Foot of a side-mounted robot arm: carries its first joint and houses its control boards. 1,500 a year, white, splash-proof.

Datum: foot face z = 0, joint axis z.
- Mounting plate: four M5 threads, 95 mm circle, at 45°.
- Joint: 78 mm across, flange resting at z = 119.25; eight radial M3 threads at z = 130.75, first at 22.5°. Its body, 64 mm across, reaches back to z = 67.
- Next link: 84 mm across, from z = 138.3; running gap 0.6 mm.
- Rubber seal in the mouth: 80.4 mm outside, 1.5 mm deep.
- Rubber band over the radial screws: groove 7.5 x 0.7 mm.
- Bottom plate: 86 x 3 mm, flush, four M3 on a 78 mm circle at 0°; carries 66 mm boards.
- Connector panel: 49 x 58 mm, on x = 48, centred at z = 41; M2.5 screws 43 x 50 mm apart; sockets reach 18 mm behind.
- Tilting moment at the foot: 70 Nm, peak 165 Nm.

A hollow, flared body with a flat on one side suits gravity die casting in A356, with a sand core for the inside. Only the seats, faces, grooves, holes and threads are then milled; the ten grooves on the outside, 2 mm wide and without draft, would not come out of the die.

The foot is 107 mm across and 10 mm thick under the screws. The arm turns, so the worst tilt is away from a single screw: at peak that M5 carries 165 / 0.095 = 1.7 kN, which is little for it. Scallops 11 mm wide give the heads and key room, and open outward so that the die can part.

From the foot the outside flares in to 84 mm. The foot's opening is 70 mm, so the boards pass, and the hollow above widens to 75.6 mm, leaving 4.2 mm of wall in the tube. At the joint's seat 3 mm remains, and 2.3 mm under the band's groove.

A boss 54 mm wide makes the flat for the panel, with a 38 x 48 mm window behind it. Above it, ten outside grooves stop 3 mm short of the hollow, so no water gets in.

CAD program (CadQuery, mm):

```python
"""Base."""

import math
import cadquery as cq

J1_SEAM = 138
GAP = 0.6  # between two links that turn
LEAD = 0.4  # lead-in chamfer
PITCH = {2.5: 0.45, 3: 0.5}
THREAD_DEPTH = {2.5: 5, 3: 7}
CLEAR = {3: 3.2, 5: 5.5}
CONE_HEAD = 2.24  # ISO 10642 head, in thread diameters
SUNK = 0.2  # a countersunk head lies this far under the face

# Two tube ends that meet, each with a row of radial screws under a black band.
SEAM_OUTER, SEAM_BORE = 84, 78
SEAM_PITCH = 14.5  # between the two rows
SEAM_BAND = 7.5  # width
SEAM_SCREW, SEAM_COUNT = 3, 8
SEAM_PHASE = 0.5  # of the row, in steps of its circle
GROOVE_DEPTH = 0.7
SEAL_REBATE = (1.2, 1.5)  # at a turning seam, in the link that holds the module: width and depth

LARGE_LENGTHS = (7, 8.5, 6, 1.5, 6.5)  # output disc, rigid ring, mount ring, flexspline's brim, housing's flange
WALL = 3
FOOT_D, FOOT_HEIGHT = 107, 14
BASE_FLARE = ((51.5, 24), (47.5, 38), (44.3, 55), (42.7, 75), (42, 105))  # radius, height
FOOT_CIRCLE, FOOT_SCREW, FOOT_SEAT, SCALLOP = 95, 5, 10, 11
BOSS_FACE, BOSS_WIDTH, BOSS_TOP = 48, 54, 72  # the flat for the sockets
PANEL_AT = 41
PANEL_SCREWS = (43, 50)
PANEL_WINDOW, WINDOW_CORNER = (38, 48), 4.5
GRILLE_START, GRILLE_PITCH, GRILLE_SLOTS, GRILLE_WIDTH, GRILLE_FLOOR = 79, 4, 10, 2, 38.5
BOTTOM_D, BOTTOM_THICKNESS, BOTTOM_CIRCLE, FOOT_BORE = 86, 3, 78, 70
BASE_LENGTH = J1_SEAM - GAP / 2
BASE_ROW = J1_SEAM - SEAM_PITCH / 2
BASE_GROOVE = BASE_ROW - SEAM_BAND / 2
BASE_SEAT_DEPTH = sum(LARGE_LENGTHS) - (LARGE_LENGTHS[0] + SEAM_PITCH) / 2 - GAP / 2


def corners(width, height):
    return [(x * width / 2, y * height / 2) for x, y in ((1, 1), (-1, 1), (-1, -1), (1, -1))]


def turned(points):
    """A half section of (radius, z) points, revolved about z."""
    return cq.Workplane("XZ").polyline(points).close().revolve(360, (0, 0), (0, 1))


def countersink(m, depth):
    """The room of a countersunk screw under a face at z = 0."""
    head, hole = CONE_HEAD * m / 2 + 0.1, CLEAR[m] / 2
    return turned(
        [(0, 0.3), (head, 0.3), (head, 0.1 - SUNK), (hole, 0.1 - SUNK - head + hole), (hole, -depth), (0, -depth)]
    ).rotate((0, 0, 0), (0, 0, 1), 35)


def tapped(m, depth):
    """A blind thread under a face at z = 0, with the core hole that runs on beyond it."""
    core, end = (m - PITCH[m]) / 2, depth + 2 * PITCH[m]
    return turned([(0, 1), (m / 2, 1), (m / 2, -depth), (core, -depth), (core, -end), (0, -end - 0.6 * core)])


def tube_end():
    """The band's groove and the white land beyond it."""
    radius, edge = SEAM_OUTER / 2, 0.3
    floor, land = radius - GROOVE_DEPTH, BASE_GROOVE + SEAM_BAND
    return turned([
        (0, BASE_GROOVE - 1), (floor, BASE_GROOVE - 1), (floor, land), (radius, land),
        (radius, BASE_LENGTH - edge), (radius - edge, BASE_LENGTH), (0, BASE_LENGTH),
    ])


def base_skin():
    """The flared tube up to its band, with the boss for the sockets and four scallops for the foot screws."""
    radius = SEAM_OUTER / 2
    turn = math.radians(10)
    section = cq.Plane((0, 0, 0), (math.cos(turn), math.sin(turn), 0), (math.sin(turn), -math.cos(turn), 0))
    skin = (
        cq.Workplane(section)
        .moveTo(radius, BASE_FLARE[-1][1])
        .lineTo(radius, BASE_GROOVE)
        .lineTo(0, BASE_GROOVE)
        .lineTo(0, 0)
        .lineTo(FOOT_D / 2, 0)
        .lineTo(FOOT_D / 2, FOOT_HEIGHT)
        .spline(BASE_FLARE, tangents=[(0, 1), (0, 1)], includeCurrent=True)
        .close()
        .revolve(360, (0, 0), (0, 1))
    )

    half = BOSS_WIDTH / 2
    boss = (
        cq.Workplane("YZ", origin=(25, 0, 0))
        .polyline([(-half, 5), (0, 4), (half, 5), (half, BOSS_TOP - 0.5), (0, BOSS_TOP + 0.5), (-half, BOSS_TOP - 0.5)])
        .close()
        .extrude(BOSS_FACE - 25)
        .edges("|X")
        .edges(">>Z[-2]")
        .fillet(3)
    )
    front = (
        cq.Workplane("YZ", origin=(BOSS_FACE, 0, 0))
        .polyline([(-35, FOOT_SEAT - 0.5), (0, FOOT_SEAT + 1), (35, FOOT_SEAT - 0.5), (35, BOSS_TOP), (-35, BOSS_TOP)])
        .close()
        .extrude(10)
    )
    skin = skin.union(boss).cut(front)

    side, height = SCALLOP / 2, BOSS_TOP - FOOT_SEAT + 30
    for x, y in corners(*[FOOT_CIRCLE / math.sqrt(2)] * 2):
        way = math.copysign(1, y)
        outline = (  # open toward its die half
            cq.Workplane("XY", origin=(0, 0, FOOT_SEAT))
            .moveTo(x - side, y - way * 0.3)
            .threePointArc((x, y - way * side), (x + side, y - way * 0.3))
            .lineTo(x + side + 1, y + way * 18)
            .lineTo(x - side - 1, y + way * 18)
            .close()
            .val()
        )
        way_out = cq.Vector(x / 1900, y / 1900, 1) * height
        skin = skin.cut(cq.Workplane(obj=cq.Solid.extrudeLinear(outline, [], way_out)))
    return skin


def base_room():
    """The cored hollow, flattened behind the grille."""
    radius, end = SEAM_BORE / 2 - 1.2, BASE_LENGTH - BASE_SEAT_DEPTH
    flat = GRILLE_FLOOR - WALL
    behind_grille = (
        cq.Workplane("XZ")
        .polyline([(radius + 1, BOSS_TOP - 4), (radius + 1, end), (flat, end), (flat, BOSS_TOP + 1)])
        .close()
        .extrude(radius, both=True)
    )
    return turned(
        [(0, 0), (FOOT_BORE / 2, 0), (FOOT_BORE / 2, 12), (radius, 16), (radius, end), (0, end)]
    ).cut(behind_grille)


def base_seat():
    """The module's seat, with the lead-in and the rebate of a seam seal."""
    radius, start = SEAM_BORE / 2, BASE_LENGTH - BASE_SEAT_DEPTH
    width, depth = SEAL_REBATE
    floor = BASE_LENGTH - depth
    return turned([
        (0, start), (radius, start), (radius, floor - LEAD), (radius + LEAD, floor),
        (radius + width, floor), (radius + width, BASE_LENGTH), (0, BASE_LENGTH),
    ])


def make_base():
    base = base_skin().union(tube_end()).cut(base_room()).cut(base_seat())

    # bottom plate and its screws
    base = base.cut(cq.Workplane("XY").circle(BOTTOM_D / 2 + 0.2).extrude(BOTTOM_THICKNESS))
    thread = tapped(3, THREAD_DEPTH[3]).rotate((0, 0, 0), (1, 0, 0), 180).val()
    base = base.cut(
        cq.Workplane("XY", origin=(0, 0, BOTTOM_THICKNESS))
        .polarArray(BOTTOM_CIRCLE / 2, 0, 360, 4)
        .eachpoint(lambda loc: thread.moved(loc), True)
    )

    # foot screws
    base = base.cut(
        cq.Workplane("XY")
        .polarArray(FOOT_CIRCLE / 2, 45, 360, 4)
        .circle(CLEAR[FOOT_SCREW] / 2)
        .extrude(FOOT_SEAT)
    )

    # socket panel
    panel = (BOSS_FACE, 0, PANEL_AT)
    base = base.cut(
        cq.Workplane("YZ", origin=panel).rect(*PANEL_WINDOW).extrude(-22).edges("|X").fillet(WINDOW_CORNER)
    )
    panel_thread = tapped(2.5, THREAD_DEPTH[2.5]).val()
    base = base.cut(
        cq.Workplane("YZ", origin=panel)
        .pushPoints(corners(*PANEL_SCREWS))
        .eachpoint(lambda loc: panel_thread.moved(loc), True)
    )

    # grille
    base = base.cut(
        cq.Workplane("XY")
        .pushPoints([(GRILLE_FLOOR + 5, 0, GRILLE_START + k * GRILLE_PITCH) for k in range(GRILLE_SLOTS)])
        .box(10, BOSS_WIDTH, GRILLE_WIDTH, combine=False)
    )

    # the row of radial screws in the band's groove
    screw = countersink(SEAM_SCREW, WALL).rotate((0, 0, 0), (0, 1, 0), 90).val()
    return base.cut(
        cq.Workplane("XY", origin=(0, 0, BASE_ROW))
        .polarArray(SEAM_OUTER / 2 - GROOVE_DEPTH, SEAM_PHASE * 360 / SEAM_COUNT, 360, SEAM_COUNT)
        .eachpoint(lambda loc: screw.moved(loc), True)
    )


result = make_base()
```
